The fixed gearbox of a small camera head is open on one side, where its wheel and limit sensor go in. We need the piece that closes it. It keeps grease in and dust out, carries no load beyond a knock or a push of the hand, and comes off for service.

The housing's face is flat, 43.2 mm wide and 45.5 mm high. Measured from the middle of that face, four M3 threads lie at ±18.7 mm across and ±19.85 mm up. They are 5.3 mm deep, and we stock M3 x 6 socket screws with 5.5 mm heads. Nothing inside stands proud of the face. The unit works indoors, and 600 are needed a year.

With a flat face to close and nothing standing proud of it, a flat sheet is enough. I cut it by laser from 1.5 mm aluminium 5052-H32, deburr it and anodise it black. There is no tool to pay for and no milling.

The outline follows the housing's face, 43.2 x 45.5 mm, with 0.5 mm corners. The four holes are 3.4 mm for M3. The screw heads lie on top, since the sheet is too thin to sink them; at 2.9 mm from the edges the 5.5 mm heads just stay within the outline.

The thickness also suits the stocked screw: 6 - 1.5 = 4.5 mm enters the 5.3 mm thread, so it clamps before it bottoms. There is no gasket, so the seal is only as good as the two flat faces.

The part in CadQuery (millimetres):

```python
"""Pan cover."""

import cadquery as cq

CLEAR = {2: 2.2, 2.5: 2.9, 3: 3.4, 4: 4.5, 5: 5.5, 6.35: 6.6}  # clearance drills
DEPTH = 43.2
REAR = DEPTH / 2
COVER_SCREW_INSET = 2.9
PAN_HEIGHT = 45.5
PAN_COVER = 1.5
PAN_COVER_R = 0.5
PAN_COVER_SCREWS = [(s * (REAR - COVER_SCREW_INSET), z) for s in (-1, 1) for z in (COVER_SCREW_INSET, PAN_HEIGHT - COVER_SCREW_INSET)]

cover = (
    cq.Workplane("XY")
    .rect(DEPTH, PAN_HEIGHT)
    .extrude(PAN_COVER)
    .edges("|Z")
    .fillet(PAN_COVER_R)
    .faces(">Z")
    .workplane(origin=(0, 0, PAN_COVER))
    .pushPoints([(x, z - PAN_HEIGHT / 2) for x, z in PAN_COVER_SCREWS])
    .hole(CLEAR[3])
)

result = cover
```
